A racing quadcopter's roof and antenna bracket are held up at the back by a pair of upright plates, 20 mm apart inside, 600 pieces a year. Taking y rearward from the craft's centre and z up from the top of its 3 mm base plate, each stands in two slots 1.6 mm wide, with 2.6 mm straight sides, centred at y 20.6 and 31.0, and is pulled down by an M2 x 10 countersunk screw that comes up from the flush underside at y 25.8. The roof's M3 screw crosses it at y 17.3, z 31.1 and pushes down with 25 N when the craft lands upside down; the bracket's M2 screw crosses at y 29.5, z 27.5.

The awkward point is a vertical screw pulling on a thin upright plate. I cut a T-shaped slot into the foot. It holds an M2 lock nut, 4 mm across flats, in a window 4.1 x 3.3 mm, whose walls stop the nut from turning. The nut bears on two ledges with 3.3 mm of material under them, and the slot runs on above so that the screw's tip has room.

The plate is 1.5 mm phenolic laminate, drilled and routed, and the same piece fits left and right. Its tabs reach 2.8 mm down, so they stay 0.2 mm inside the base plate. Drilled reliefs at their roots let the foot sit flat.

The roof load acts about 10 mm ahead of the narrowest part, which is 7.7 mm wide. Bending and direct load there come to 19 MPa, against roughly 100 MPa.

CAD program (build123d, mm):

```python
"""Rear fin, drawn flat: x is the brief's y, and y is the brief's z plus 7.5 (DECK_Z), since heights here start at the floor under the craft."""

from math import radians, sin, tan
from build123d import *

BASE_T, BRACE_T, CAGE_T = 3, 2.5, 1.5
BRACE_Z = 2  # from the floor to the underside of a brace that lies below the base plate
BASE_Z = BRACE_Z + BRACE_T
DECK_Z = BASE_Z + BASE_T
M2_HOLE, M3_HOLE = 2.2, 3.2
RELIEF_D, RELIEF_IN = 1.2, 0.35  # drilled into the square corners of notches
FRONT_POST_Y, POST_PITCH, POST_Z = -24.7, 42, 38.6
REAR_POST_Y = FRONT_POST_Y + POST_PITCH
FOOT_Y, FOOT_NUT_Z, FOOT_SLOT_TOP = 25.8, 10.8, 15.4
FOOT_NUT_ROOM, NUT_RELIEF_D = (4.1, 3.3), 0.8  # the walls keep the nut from turning; the reliefs leave the ledges whole
TAB_YS, TAB_L, TAB_H = (FOOT_Y - 5.2, FOOT_Y + 5.2), 2.6, 2.8
REAR_FIN_EDGE = [(33.6, DECK_Z, 0), (31.2, 15, 12), (31.2, 27, 8), (36, 33.5, 2), (35.6, 39.2, 2), (13.7, 42.6, 3.5), (13.7, 35, 3), (23.6, 32, 6), (23.4, 21, 9), (17.4, 14, 4), (17.6, DECK_Z, 0)]
TAIL_SCREW = (29.5, 35)


def rounded(corners):
    """A face from its corners (x, y, radius)."""
    points, ends, edges = [Vector(x, y) for x, y, _ in corners], [], []
    for k, (_, _, radius) in enumerate(corners):
        here = points[k]
        back, on = (points[k - 1] - here).normalized(), (points[(k + 1) % len(points)] - here).normalized()
        half = radians(back.get_angle(on)) / 2
        reach = radius / tan(half)
        ends.append((here + back * reach, here + (back + on).normalized() * (radius / sin(half) - radius), here + on * reach))
    for k, (start, middle, end) in enumerate(ends):
        edges.append(Edge.make_line(ends[k - 1][2], start))
        if corners[k][2]:
            edges.append(Edge.make_three_point_arc(start, middle, end))
    face = Face(Wire(edges))
    return face if face.normal_at().Z > 0 else -face


def both_sides(half):
    return half + [(-x, y, r) for x, y, r in reversed(half)]


TAB_RELIEFS = [(y + i * (TAB_L / 2 + RELIEF_IN), DECK_Z - RELIEF_IN) for y in TAB_YS for i in (-1, 1)]
NUT_RELIEFS = [(FOOT_Y + i * (FOOT_NUT_ROOM[0] / 2 - 0.1), FOOT_NUT_Z + NUT_RELIEF_D / 2 - 0.01) for i in (-1, 1)]
POSTS = [(FRONT_POST_Y, POST_Z), (REAR_POST_Y, POST_Z)]


def rear_fin_outline():
    """Two tabs, and between them the T-slot for the foot screw and its nut."""
    nut_top, half = FOOT_NUT_Z + FOOT_NUT_ROOM[1], FOOT_NUT_ROOM[0] / 2
    side = [(M2_HOLE / 2, DECK_Z, 0), (M2_HOLE / 2, FOOT_NUT_Z, 0), (half, FOOT_NUT_Z, 0), (half, nut_top, 0.6), (M2_HOLE / 2, nut_top, 0), (M2_HOLE / 2, FOOT_SLOT_TOP, 0.9)]
    t_slot = [(FOOT_Y - u, z, r) for u, z, r in both_sides(side)]
    tabs = [[(y - TAB_L / 2, DECK_Z, 0), (y - TAB_L / 2, DECK_Z - TAB_H, 0.4), (y + TAB_L / 2, DECK_Z - TAB_H, 0.4), (y + TAB_L / 2, DECK_Z, 0)] for y in TAB_YS]
    return rounded(REAR_FIN_EDGE + tabs[0] + t_slot + tabs[1])


with BuildPart() as fin:
    with BuildSketch():
        add(rear_fin_outline())
        with Locations(POSTS[1]):
            Circle(M3_HOLE / 2, mode=Mode.SUBTRACT)
        with Locations(TAIL_SCREW):
            Circle(M2_HOLE / 2, mode=Mode.SUBTRACT)
        with Locations(TAB_RELIEFS):
            Circle(RELIEF_D / 2, mode=Mode.SUBTRACT)
        with Locations(NUT_RELIEFS):
            Circle(NUT_RELIEF_D / 2, mode=Mode.SUBTRACT)
    extrude(amount=CAGE_T)

result = fin.part
```
